This base plate carries an indoor service robot, 150 a year; positions are (x sideways, y backward) in mm from the body's axis. Below it, castors at (±148, −200) and (±170, 190) take M5 screws on 46 mm squares; above it stand M6 pillars at (±160, −125 and 75), 9 mm guide-rod spigots at (±158, −102 and −30), a battery tray with M5 studs at (±72, 71 and 171), its straps at (±42, 48 and 194), and an inverter with M4 screws at (±102, −150 and −90) and an M4 earth screw at (−130, −100). The skin's M5 screws are at (±225, −173), (±252, 113) and (0, ±238), tyres begin at x = ±187.5, a sprung 26 x 45 foot at (±158, −66) and the hub beside it dip through, and for strength the robot's whole weight and a guest's lean on its tray count as 280 N on each front pillar and 95 N on each rear one, all borne by the castors.

Some forty holes must agree with each other, so I cut them in one flat laser blank of 5 mm S235. The rod seats are then reamed, the castor, inverter and earth holes tapped, and the plate powder-coated with all these holes plugged and a 12 mm spot round the earth hole masked on top. Some 0.07 mm of powder on each wall would shut out the rods' spigots, which have 0.03 mm of play, and under the earth screw it would insulate the inverter's case from the chassis. Five millimetres gives an M5 thread one diameter of engagement.

The plate is 364 mm wide, which leaves 5.5 mm to each tyre. Rounded tabs 28 mm wide reach out to the skin's screws, and 62 mm pads carry the rear castors, whose outer screws lie beyond the plate's sides. A notch 48 mm long, open at each edge, lets foot and hub dip through. Two large windows save weight.

The narrowest rail, about 30 mm, lies between notch and window, near y = −50. A front castor carries 254 N, so the moment there is 254 × 0.150 − 280 × 0.075 = 17 N m. Over a section modulus of 125 mm³ that is 137 MPa, against a yield of 235.

CAD program (CadQuery, mm):

```python
"""Chassis plate."""

import cadquery as cq

CHASSIS = (364, 462)
CHASSIS_R = 8
CHASSIS_T = 5
SKIRT_SCREWS = [(side * x, y) for side in (-1, 1) for x, y in ((225, -173), (252, 113))] + [(0, -238), (0, 238)]
AXLE_Y = -66  # just ahead of the centre of mass with the tray loaded, so that the springs lighten the front castors
CARRIER = (26, 96, 63)
CARRIER_X = 158
ROD_Y = 36
ROD_SEAT = 9
RODS = [(x, AXLE_Y + y) for x in (CARRIER_X, -CARRIER_X) for y in (-ROD_Y, ROD_Y)]
PILLAR_X = 160
PILLAR_YS = (-125, 75)
PILLARS = [(x, y) for x in (PILLAR_X, -PILLAR_X) for y in PILLAR_YS]
CASTORS = [(side * x, y) for side in (1, -1) for x, y in ((148, -200), (170, 190))]  # as far into the corners as they can swivel inside the hem
CASTOR_PAD = (62, 62, 8)
CASTOR_HOLES = [(x, y) for x in (-23, 23) for y in (-23, 23)]
CASTOR_SCREWS = [(x + u, y + v) for x, y in CASTORS for u, v in CASTOR_HOLES]
BATTERY = (180, 140, 220)
BATTERY_Y = 121
STRAP = (25, 1.5)
STRAP_X = 42
CRADLE_STUDS = [(x, y) for x in (-72, 72) for y in (-50, 50)]
INVERTER_Y = -120
INVERTER_FEET = [(x, y) for x in (-102, 102) for y in (-30, 30)]
EARTH_AT = (-130, -100)
CLEAR = {3: 3.4, 4: 4.5, 5: 5.5, 6: 6.6, 8: 9}
LEFT = 1
RIGHT = -1


def rounded(points, w, h, r):
    """Plates with rounded corners, as thick as the chassis."""
    return cq.Workplane("XY").pushPoints(points).rect(w, h).extrude(CHASSIS_T).edges("|Z").fillet(r)


def moved(points, x=0, y=0):
    return [(u + x, v + y) for u, v in points]


plate = rounded([(0, 0)], *CHASSIS, CHASSIS_R)
for x, y in SKIRT_SCREWS:
    if x:
        centre, length, angle = (x * 0.8, y), abs(x) * 0.4 + 28, 0
    else:
        centre, length, angle = (0, y * 0.9), abs(y) * 0.2 + 28, 90
    plate = plate.union(cq.Workplane("XY").center(*centre).slot2D(length, 28, angle).extrude(CHASSIS_T))
plate = plate.union(rounded(CASTORS[1::2], *CASTOR_PAD))

carrier_windows = [(side * (CARRIER_X + 8), AXLE_Y) for side in (LEFT, RIGHT)]
strap_windows = [
    (side * STRAP_X, BATTERY_Y + y * (BATTERY[1] / 2 + 2.75)) for side in (LEFT, RIGHT) for y in (-1, 1)
]
plate = (
    plate.cut(rounded(carrier_windows, CARRIER[0] + 26, 48, 5))
    .cut(rounded(strap_windows, STRAP[0] + 4, 5, 2))
    .cut(rounded([(0, -15)], 220, 86, 16))
    .cut(rounded([(0, -141)], 170, 126, 16))
)

plate = (
    plate.faces(">Z")
    .workplane(origin=(0, 0, CHASSIS_T))
    .pushPoints(PILLARS)
    .hole(CLEAR[6])
    .pushPoints(RODS)
    .hole(ROD_SEAT)
    .pushPoints(SKIRT_SCREWS + moved(CRADLE_STUDS, y=BATTERY_Y))
    .hole(CLEAR[5])
    .pushPoints(CASTOR_SCREWS)
    .hole(5)
    .pushPoints([*moved(INVERTER_FEET, y=INVERTER_Y), EARTH_AT])
    .hole(4)
)

result = plate
```
